- Upper cheek of the grooved disc that turns a sailboat's wing by two 1 mm lines. It keeps the lines in their groove and ties the wing to the disc.
- Datum: the mast's axis, with x along the wing's chord.
- Core below: 200 mm across, 12 mm thick, glued on; its rim is the groove's floor.
- Mast: 16 mm. Hub under the disc: four M4 countersunk screws at radius 30, at 45, 135, 225 and 315 degrees.
- Eight 3 mm countersunk wood screws into the core, at radius 87, every 45 degrees.
- Two guides, 12 mm across, at radius 50, at 45 and 135 degrees.
- Two 5 mm dowels at x = ±55, y = 1, turn the wing.
- The lines come up at radius 86, at 75 and 105 degrees, and are knotted on top. Each pulls up to about 90 N.
- The wing's flat foot lies on top and covers some of the screws.
- Spray, sun. 10 a year.

The wing's foot lies on this face and covers two of the wood screws, so their heads may not stand proud. All eight are countersunk to 6 mm, and the hub's M4 screws get sinks of 8.96 mm. A thickness of 4 mm takes both sinks and leaves wood under them.

The cheek is plywood, drilled, countersunk, routed and varnished. At 214 mm across it stands 7 mm past the core, which makes the upper wall of the groove.

The centre hole is 16.2 mm, a bond line wider than the mast. Guides and dowels get 12.2 and 5.2 mm for the same reason. With 9 N m on the disc, each dowel carries at most about 80 N at 55 mm.

The line holes are only 2.1 mm, so a knot in the 1 mm line can't pull through, and it can be retied from above.

The part in CadQuery (millimetres):

```python
"""Disc top."""

import math
import cadquery as cq

GLUE = 0.1  # bond line
MAST_D = 16
HUB_SCREW_R = 30
HUB_SCREWS = [(HUB_SCREW_R * math.cos(math.radians(a)), HUB_SCREW_R * math.sin(math.radians(a))) for a in range(45, 360, 90)]
STOP_R, STOP_ANGLES = 50, (45, 135)
STOP_PINS = [(STOP_R * math.cos(math.radians(a)), STOP_R * math.sin(math.radians(a))) for a in STOP_ANGLES]
GUIDE_D = 12
DISC_D = 214
CHEEK_T = 4
DISC_SCREW_R = 87
DISC_SCREWS = [(DISC_SCREW_R * math.cos(math.radians(a)), DISC_SCREW_R * math.sin(math.radians(a))) for a in range(0, 360, 45)]
ANCHOR_R = 86
ANCHORS = (75, 105)
ANCHOR_HOLES = [(ANCHOR_R * math.cos(math.radians(a)), ANCHOR_R * math.sin(math.radians(a))) for a in ANCHORS]
DOWELS = [(-55, 1), (55, 1)]
DOWEL_HOLE = 5.2
CHANNEL_W = MAST_D + 2 * GLUE
M3_CLEAR = 3.4
M4_CLEAR = 4.5
WOOD_PILOT = 2.1
M4_SINK = 8.96
WOOD_SINK = 6

cheek = (
    cq.Workplane("XY")
    .circle(DISC_D / 2)
    .circle(CHANNEL_W / 2)
    .extrude(-CHEEK_T)
    .pushPoints(STOP_PINS)
    .hole(GUIDE_D + 2 * GLUE)
    .pushPoints(ANCHOR_HOLES)
    .hole(WOOD_PILOT)
    .pushPoints(DOWELS)
    .hole(DOWEL_HOLE)
    .pushPoints(HUB_SCREWS)
    .cskHole(M4_CLEAR, M4_SINK, 90)
    .pushPoints(DISC_SCREWS)
    .cskHole(M3_CLEAR, WOOD_SINK, 90)
)

result = cheek
```
